- A stop inside the hollow iron neck of a robot's wrist. It keeps a bearing from being pushed backwards by a bevel gear.
- Datum: the wrist's centre; distances run back along the neck.
- The bearing, 55 x 90 x 18 mm, has its rear face at 73 mm. Its outer ring slides in the neck's 90 mm bore, which ends in a shoulder before the bearing, at 55 mm.
- Behind, at 282 mm, is the output face of a reducer, with a spigot 82 mm across and 12 mm long.
- The neck is bolted to that same face and must always seat on it fully, hot or cold.
- A 40 mm shaft turns at up to 2,600 rpm through the middle.
- Thrust about 0.2 kN. Oil, up to some 40 K of warming.
- 150 a year.

If this piece were a hair too long, it would hold the neck off the reducer. So it stops 0.3 mm short of the bearing. Warmed by 40 K, aluminium 209 mm long outgrows the iron by about 0.1 mm, which leaves 0.2 mm for errors of length. A general tolerance of ±0.5 mm would use that up and more. So the tube's 208.7 mm, and the neck's 227 mm from the reducer's face to the shoulder, must each be held to ±0.05 mm; then at least 0.1 mm of play remains.

It is a tube, 89 mm outside and 81 mm inside. The outside clears the 90 mm bore, and the end lands on the bearing's outer ring alone. The 40 mm shaft has ample room.

With 0.2 kN on 1,070 mm² the stress is about 0.2 MPa, so strength decides nothing and aluminium will do. It weighs 0.6 kg where steel would weigh 1.7, far out on the arm.

The rear end is bored to 82 mm for 14 mm and pressed onto the spigot, which centres the tube and holds it during assembly. It is turned from tube, with its edges broken.

The part in CadQuery (millimetres):

```python
"""Neck spacer."""

import cadquery as cq

LEAD = 0.5
RV4_FACE = 282
LARGE_MITRE_END = 73  # from the wrist centre
NECK_SPIGOT, NECK_PLAY = 82, 0.3

bottom = LARGE_MITRE_END + NECK_PLAY

result = (
    cq.Workplane("XY", origin=(0, 0, bottom))
    .circle(89 / 2)
    .circle(81 / 2)
    .extrude(RV4_FACE - bottom)
    .faces(">Z")
    .workplane(origin=(0, 0, RV4_FACE))
    .hole(NECK_SPIGOT, 14)
    .faces(">Z")
    .edges()
    .chamfer(LEAD)
    .faces("<Z")
    .edges(cq.selectors.RadiusNthSelector(0))
    .chamfer(LEAD)
    .faces("<Z")
    .edges(cq.selectors.RadiusNthSelector(-1))
    .chamfer(1)
)
```
